- The middle bone of a prosthetic finger, driven by a link.
- Datum: pin axis of the middle joint; x toward the fingertip, y toward the palm side, z across.
- Base segment: two prongs 7.2 mm apart hold a fixed 2 mm pin at the datum. The segment folds 90° between them. Ears of 3 mm radius on the prongs stand at (4.95, −4.95) when the finger is straight.
- Drive link: 1.5 mm thick, with a centred 2 mm pin, 6 mm long with 0.2 mm bevels, tight in its eye, at (−6.13, −5.14). It presses with up to 150 N at stall.
- Fingertip: turns on a 2 mm pin at (35, 0), from 15° to 76°. Its tongue is 3 mm thick and holds the pin.
- Two side links cross the segment's flanks. With the finger straight, their inner faces are at z = ±7.1 near x = 5 and ±5.0 near x = 25 to 29; in the fist this waist lies near x = 15 to 20.
- Payload at the fingertip 3 N; falls from 0.75 m.
- 80 a year.

A fall is the hardest case for so slim a part, so it is sintered PA12, which bends before it breaks and loses far less strength across its layers than a filament print.

The side links set the taper: 13 mm wide at the shoulder, 8 mm at mid-length and 7.2 mm at the tip fork. The root is 6.6 mm wide and runs between the prongs with 0.3 mm each side.

A 2.1 mm slot takes the drive link. Each cheek beside it is 2.25 mm thick, but the link's pin ends 0.3 mm inside the cheek's outer face and loses 0.2 mm more to its bevel. That leaves 1.75 mm in each cheek, so 150 N bears on the pin holes with 150 / (2 × 1.75 × 2) = 21 MPa. At the far end a 3.4 mm slot takes the tongue between cheeks of 1.9 mm.

All three holes are reamed to 2.15 mm in one jig and run directly on the steel pins. The back is hollowed round the ears, which stop the segment when it is forced backward.

The model, in CadQuery:

```python
"""Finger middle segment."""

import math
import cadquery as cq


def polar(radius, angle):
    return radius * math.cos(math.radians(angle)), radius * math.sin(math.radians(angle))


SIDE_PLAY, LEAD_IN = 0.3, 0.3
PIN_RUN = 2.15
MIDDLE_L = 35
SPUR_R, SPUR_OPEN = 8, -140  # the drive link's pin
EAR_R, EAR_OPEN = 7, -45  # side links on the base segment
SPUR = polar(SPUR_R, SPUR_OPEN)
EAR = polar(EAR_R, EAR_OPEN)
EYE_R = 2.7
BOSS_R = 3
JOINT_R = 3.4
END_R = 2.8
CHANNEL_HALF = 3.6
TONGUE_HALF = 1.5
TONGUE_PLAY = 0.2
TIP_FORK_HALF = 3.6
INNER_T = 1.5
FORK_HALF, SLOT_HALF = CHANNEL_HALF - SIDE_PLAY, INNER_T / 2 + SIDE_PLAY
MIDDLE_BAR = [(4.6, -5.6, 3.2, 13, 1.6), (11, -5, 3.1, 10, 2), (19, -4.2, 3, 8, 2), (28, -3.3, 3, 2 * TIP_FORK_HALF, 1.4), (38.5, -3, 3, 2 * TIP_FORK_HALF, 0.6)]  # X, back, front, width, corner


def band_normal(disc, following):
    """The direction in which a band looks outward between two discs."""
    (x, y, r), (u, v, s) = disc, following
    return math.degrees(math.atan2(v - y, u - x) - math.acos((r - s) / math.hypot(u - x, v - y)))


def rim(disc, angle):
    dx, dy = polar(disc[2], angle)
    return disc[0] + dx, disc[1] + dy


def round_outline(*discs):
    """The outline of a band laid round discs (x, y, radius), listed anticlockwise."""
    pairs = list(zip(discs, discs[1:] + discs[:1]))
    normals = [band_normal(*pair) for pair in pairs]
    outline = cq.Workplane("XY").moveTo(*rim(discs[0], normals[-1]))
    for (disc, following), before, after in zip(pairs, normals[-1:] + normals, normals):
        middle = before + (after - before) % 360 / 2
        outline = outline.threePointArc(rim(disc, middle), rim(disc, after)).lineTo(*rim(following, after))
    return outline.close()


def bar_section(x, back, front, width, corner):
    section = cq.Workplane("YZ", origin=(x, (back + front) / 2, 0)).rect(front - back, width).val()
    return section.fillet2D(corner, section.Vertices())


def block(x, y, z):
    """A box between two values on each axis."""
    return cq.Workplane("XY").box(*(b - a for a, b in (x, y, z)), centered=False).translate((x[0], y[0], z[0]))


segment = cq.Workplane(obj=cq.Solid.makeLoft([bar_section(*row) for row in MIDDLE_BAR]))
segment = segment.intersect(round_outline((0, 0, 9), (MIDDLE_L, 0, END_R)).extrude(8, both=True))
segment = segment.cut(
    round_outline((0, 0, JOINT_R + 0.4), (0, -9, 2), (EAR[0], -9, BOSS_R + 0.25), (*EAR, BOSS_R + SIDE_PLAY)).extrude(8, both=True)
)  # the ears stop here when the finger is forced back
segment = segment.union(
    round_outline((0, 0, JOINT_R - 0.1), (*SPUR, EYE_R), (9.5, -3.4, 1.7), (9.5, 1, 1.7)).extrude(FORK_HALF, both=True)
)
segment = segment.cut(block((-10, 4), (-10, 5), (-SLOT_HALF, SLOT_HALF)))

# slot for the fingertip's tongue
tongue_slot = (
    cq.Workplane("XY", origin=(MIDDLE_L, 0, 0))
    .polyline([(4, -5), (4, 5), (-END_R - 1.8, 5), (-END_R - 0.2, 0), (-END_R - 0.2, -5)])
    .close()
    .extrude(TONGUE_HALF + TONGUE_PLAY, both=True)
)
segment = segment.cut(tongue_slot)

# pin holes with a lead-in at the mouth
result = (
    segment
    .copyWorkplane(cq.Workplane("XY", origin=(0, 0, FORK_HALF)))
    .pushPoints([(0, 0), SPUR])
    .cskHole(PIN_RUN, PIN_RUN + 2 * LEAD_IN, 90)
    .copyWorkplane(cq.Workplane("XY", origin=(0, 0, TIP_FORK_HALF)))
    .pushPoints([(MIDDLE_L, 0)])
    .cskHole(PIN_RUN, PIN_RUN + 2 * LEAD_IN, 90)
)
```
